- Lights a segment display evenly from behind, using small lamps beside its edge; 50,000 a year.
- Datum: the display's centre, on the circuit board's face.
- Visible area to light: 81 x 40 mm.
- The display's glass lies 3.2 mm above the board. A 0.2 mm reflector goes under this part, with 3 mm holes in line with the board's two, and a 0.2 mm diffuser over it.
- Display pins run down to the board in two rows, with 45.9 mm free between them.
- The board is 1.6 mm thick and has two 2.2 mm holes, at x 36, y 16 mm and at x -36, y -16 mm. Nothing may stand out behind it.
- Dry indoor air inside a closed case.

Light has to travel sideways and leave evenly, so clear acrylic is the natural choice. It is moulded in a polished tool with the gate on an edge, away from the lit face.

The plate is 83 x 43 mm. That overlaps the visible area by 1 mm at the ends and 1.5 mm at the sides, and stays about 1.4 mm clear of the pins. At 2.8 mm thick it fills the space between the films and so supports the glass.

White dots are printed on the back. They turn the light outward, and grow denser away from the lamps to even it out.

Two 1.8 mm pegs locate the plate with 0.2 mm of play all round. They are 1.6 mm long; with the reflector between, they end 0.2 mm inside the board.

CAD program (FreeCAD, mm):

```python
"""Light guide. White dots, printed on its back and denser away from the lamps, turn the light out.

Origin: the display's centre, on the plate's back, 0.2 mm above the board's face; z points to the display.
"""

import math

import FreeCAD as App
import Part
from FreeCAD import Vector

SIDES = (-1, 1)
DRAFT = 1
RIB_DRAFT = 0.5
GUIDE = (83, 43, 2.8)
GUIDE_PEGS = [(s * 36, s * 16) for s in SIDES]
PCB_T = 1.6


def rounded_rectangle(length, width, radius, z):
    """Centred wire with rounded corners at height z."""
    x, y = length / 2 - radius, width / 2 - radius
    arcs = [
        Part.makeCircle(radius, Vector(cx, cy, z), Vector(0, 0, 1), angle, angle + 90)
        for cx, cy, angle in ((x, y, 0), (-x, y, 90), (-x, -y, 180), (x, -y, 270))
    ]
    edges = []
    for i, arc in enumerate(arcs):
        edges.append(Part.makeLine(arcs[i - 1].Vertexes[-1].Point, arc.Vertexes[0].Point))
        edges.append(arc)
    return Part.Wire(edges)


def posts(places, d, z0, z1, taper=RIB_DRAFT):
    """Drafted round bosses or holes."""
    height = abs(z1 - z0)
    end_radius = d / 2 - height * math.tan(math.radians(taper))
    return [
        Part.makeCone(d / 2, end_radius, height, Vector(x, y, z0), Vector(0, 0, z1 - z0))
        for x, y in places
    ]


length, width, thickness = GUIDE
inset = thickness * math.tan(math.radians(DRAFT))
guide = Part.makeLoft(
    [
        rounded_rectangle(length, width, 1, 0),
        rounded_rectangle(length - 2 * inset, width - 2 * inset, 1 - inset, thickness),
    ],
    True,  # solid
    True,  # ruled
)
guide = guide.multiFuse(posts(GUIDE_PEGS, 1.8, 0, -PCB_T))

result = guide
Part.show(result)
```
